If the power fails, a fitter shifts our valve by pushing a small rod or screwdriver into the end of the solenoid. You design the piece that he pushes.

It is fixed for good to a brass pin. The pin's stem is 5.45 mm in diameter and ends in a shoulder, our datum. From there a spigot, 4.03 in diameter, reaches 4.2 mm outward. The piece sits in the mouth of a plastic nut, 29.8 mm across, and should end flush with it, 5 mm out from the shoulder. Nut and coil come off over it in service.

Pushed in, it travels 7.5 mm and must then stop on a steel plug, 32 mm across with a 5.5 mm hole for the stem. The push is up to 250 N. Weather, oil and dirt reach it. We use 100,000 a year.

A tool must find the centre and not slip, and the push must go into the pin. I make a brass disc, turned from bar, with a dimple 5.5 mm wide and 0.8 deep in its face.

The disc is 5 mm thick, flush with the nut. Its 4 mm bore is pressed onto the 4.03 spigot over 4.2 mm, so the pin's end lies level with the dimple's floor and the tool bears on both. The stem's shoulder backs the disc: 250 N on 10.8 mm² is 23 N/mm², low for brass.

At 29 mm diameter it leaves 0.4 mm all round in the nut's mouth. That keeps coarse dirt out, yet nut and coil still pass over it. The wide underside lands on the plug at the end of travel, so a hard push ends on steel. Small chamfers break the rims.

The part in build123d (millimetres):

```python
"""Override button."""

from build123d import *

BREAK = 0.5
STEM_SPIGOT = 4
BUTTON_D, BUTTON_T, DIMPLE_D, DIMPLE_DEPTH = 29, 5, 5.5, 0.8
UPRIGHT = (Align.CENTER, Align.CENTER, Align.MIN)


def rod(d, z0, z1, mode=Mode.ADD):
    with Locations((0, 0, z0)):
        Cylinder(d / 2, z1 - z0, align=UPRIGHT, mode=mode)


def bored(d, z0, z1):
    rod(d, z0, z1, Mode.SUBTRACT)


with BuildPart() as button:
    rod(BUTTON_D, 0, BUTTON_T)
    chamfer(button.edges().filter_by(GeomType.CIRCLE), BREAK / 2)
    bored(STEM_SPIGOT, 0, BUTTON_T)
    bored(DIMPLE_D, BUTTON_T - DIMPLE_DEPTH, BUTTON_T)

result = button.part
```
